Customers hang a coolant nozzle and a small valve on the right side of our spindle unit. Design what holds them. The unit's flat flank has two M4 threads, 23 mm apart on a level line; take the front one as datum. The nozzle's M10 bulkhead fitting stands upright in a level face 10 mm below the threads, 12.75 out from the flank and 12.5 back. The valve mounts on an upright face 25.5 mm out. It needs four 4 mm holes at 5.5 and 30.5 back, 30.5 and 50.5 below. That face also takes a label on two 3 mm rivets, 1.5 ahead and 37.5 back, 22 below, and a 3.5 mm hole for a tie, 18 back and 50.5 below. Hoses pull the outer face down with 50 N. End no more than 60 mm below the threads, above a bolt head. Coolant splashes it; 200 a year.

A level face between two upright ones is a Z, so one sheet with two bends does the whole job. The hose pull gives 50 x 25.5 = 1,275 N mm. In the sheet beside the two screw holes that is about 68 MPa at 2 mm thickness, far below what S355 bears.

The upper leg and shelf are 37 mm long. The outer face is 48 mm long, to hold the label's rivets, and ends 55.5 mm below the threads. Both bends have a 1.5 mm inside radius, so one tool makes them.

The shelf's 11 mm hole gives the M10 fitting play, but its edge comes within 3.75 mm of each bend, less than twice the sheet's thickness. It could pull oval if it were cut flat, so I drill it after bending. The other holes are lasered. Tumbling takes off the burrs, and powder coat keeps coolant from the steel.

The fitting's nut sets the sheet and the radii. Between the bends the shelf is flat for 25.5 - 2 x (2 + 1.5) = 18.5 mm, and a standard M10 nut, 16 mm across flats and just under 18.5 mm across corners, seats squarely on it. Sheet of 3 mm with 3 mm inside radii would be stiffer, but would leave only 13.5 mm flat, so the nut would ride on a bend and sit askew.

CAD program (FreeCAD, mm):

```python
"""Side bracket. x runs out from the flank, y back from the front edge, z up from the lower edge.

The brief's datum, the front M4 thread, is at y = 6, z = 55.5.
"""

import FreeCAD as App
import Part
from FreeCAD import Vector

CLEAR = {4: 4.5, 5: 5.5, 6: 6.6, 8: 9}
SIDE_T = 2  # thin, and bent tight, so that an M10 nut seats flat on the shelf
SIDE_R = 1.5
SIDE_OUT = 25.5
SIDE_H, SHELF_H, SHELF_L, APRON_L, APRON_H, SHELF_HOLE = 61, 45.5, 37, 48, 39.5, 11
SIDE_SCREWS = [(6, 55.5), (29, 55.5)]
APRON_HOLES = [(y, z, 4) for y in (11.5, 36.5) for z in (5, 25)] + [(4.5, 33.5, 3), (43.5, 33.5, 3), (24, 5, 3.5)]


def edges_at(shape, corners):
    """Edges running along y through the given (x, z) corners of the sheet."""
    middles = [Vector(x, SHELF_L / 2, z) for x, z in corners]
    return [e for e in shape.Edges if any(e.CenterOfMass.distanceToPoint(m) < 0.001 for m in middles)]


inside = [(SIDE_T, SHELF_H), (SIDE_OUT - SIDE_T, SHELF_H - SIDE_T)]
outside = [(0, SHELF_H - SIDE_T), (SIDE_OUT, SHELF_H)]
outline = [
    (0, SIDE_H),
    outside[0],
    inside[1],
    (SIDE_OUT - SIDE_T, 0),
    (SIDE_OUT, 0),
    outside[1],
    inside[0],
    (SIDE_T, SIDE_H),
]
points = [Vector(x, 0, z) for x, z in outline]
sheet = Part.Face(Part.makePolygon(points + points[:1])).extrude(Vector(0, SHELF_L, 0))
sheet = sheet.makeFillet(SIDE_R, edges_at(sheet, inside))
sheet = sheet.makeFillet(SIDE_R + SIDE_T, edges_at(sheet, outside))

apron = Part.makeBox(SIDE_T, APRON_L, APRON_H, Vector(SIDE_OUT - SIDE_T, 0, 0))
bracket = sheet.fuse(apron).removeSplitter()

holes = [
    Part.makeCylinder(d / 2, SIDE_T, Vector(SIDE_OUT - SIDE_T, y, z), Vector(1, 0, 0))
    for y, z, d in APRON_HOLES
]
holes += [
    Part.makeCylinder(CLEAR[4] / 2, SIDE_T, Vector(0, y, z), Vector(1, 0, 0))
    for y, z in SIDE_SCREWS
]
holes.append(Part.makeCylinder(SHELF_HOLE / 2, SIDE_T, Vector(SIDE_OUT / 2, SHELF_L / 2, SHELF_H - SIDE_T)))

result = bracket.cut(holes)
Part.show(result)
```
